- Running wheel of a portal on floor rails; it also has to steer it.
- Rail head: 65 wide, with 6 mm corner radii. Two rails 6 m apart, laid by hand, so the gauge wanders by a few millimetres.
- Load: 50 kN. Speed: 7 to 9 m/min at 10 rev/min of the axle.
- The axle's seat is 85.08 mm, with a 22 x 14 parallel key, 90 long. Brake torque through the key can reach 1,400 N m.
- The housing is 150 mm wide inside. From each wall a bearing cartridge, 165 mm in diameter, stands 18 mm in toward the wheel, which leaves 114 mm between the two.
- The shop's lathe swings 280 mm. 24 wheels a year, so no forging dies.

Turning from tempered 42CrMo4 bar suits 24 wheels a year and gives a hard-wearing tread.

The lathe sets the outside: 276 over the flanges. A 250 tread leaves flanges 13 high and runs at 7.9 m/min. Flanges on both sides let each wheel steer alone. They stand 80 apart on a 65 head, so the rail has 7.5 mm of play on each side for gauge errors, and their flanks lean outward by 2 mm.

Over the 53 mm flat of the rail, 50 kN gives 50,000 / (250 x 53) = 3.8 MPa, which is modest for this steel.

The bore is 85, so the wheel presses on with 0.08 mm of interference. The keyway is broached right through; 1,400 N m puts about 97 MPa on the key's side. The overall width of 110 leaves 20 mm to each housing wall, but only (114 - 110) / 2 = 2 mm to each bearing cartridge, so the wheel must not get any wider.

CAD program (FreeCAD, mm):

```python
"""Wheel."""

import FreeCAD as App
import Part
from FreeCAD import Vector

LEAD_IN = 1
WHEEL_D, WHEEL_FLANGE_D = 250, 276  # within the lathe's swing
WHEEL_W, TREAD_W, FLANK = 110, 80, 2
WHEEL_BORE = 85
WHEEL_KEY = (22, 14, 90, 9, 5.4)


def turned(profile):
    """A profile of (diameter, z), revolved about z."""
    points = [Vector(d / 2, 0, z) for d, z in profile]
    face = Part.Face(Part.makePolygon(points + points[:1]))
    return face.revolve(Vector(0, 0, 0), Vector(0, 0, 1), 360)


def hub_keyway(key, bore, z0, z1):
    return Part.makeBox(bore / 2 + key[4], key[0], z1 - z0, Vector(0, -key[0] / 2, z0))


def outside(d, z0, z1, edge=LEAD_IN):
    """A turned diameter with both edges broken, from z1 down to z0."""
    return [(d - 2 * edge, z1), (d, z1 - edge), (d, z0 + edge), (d - 2 * edge, z0)]


def inside(d, z0, z1, edge=LEAD_IN):
    return [(d + 2 * edge, z1), (d, z1 - edge), (d, z0 + edge), (d + 2 * edge, z0)]


WHEEL_RIM = outside(WHEEL_FLANGE_D, -WHEEL_W / 2, WHEEL_W / 2, 2)
WHEEL_TREAD = [(WHEEL_FLANGE_D, TREAD_W / 2 + FLANK), (WHEEL_D, TREAD_W / 2), (WHEEL_D, -TREAD_W / 2), (WHEEL_FLANGE_D, -TREAD_W / 2 - FLANK)]
WHEEL_HOLE = inside(WHEEL_BORE, -WHEEL_W / 2, WHEEL_W / 2)

part = turned(WHEEL_RIM[:2] + WHEEL_TREAD + WHEEL_RIM[2:] + WHEEL_HOLE[::-1])
part = part.cut(hub_keyway(WHEEL_KEY, WHEEL_BORE, -WHEEL_W / 2, WHEEL_W / 2))

result = part
Part.show(result)
```
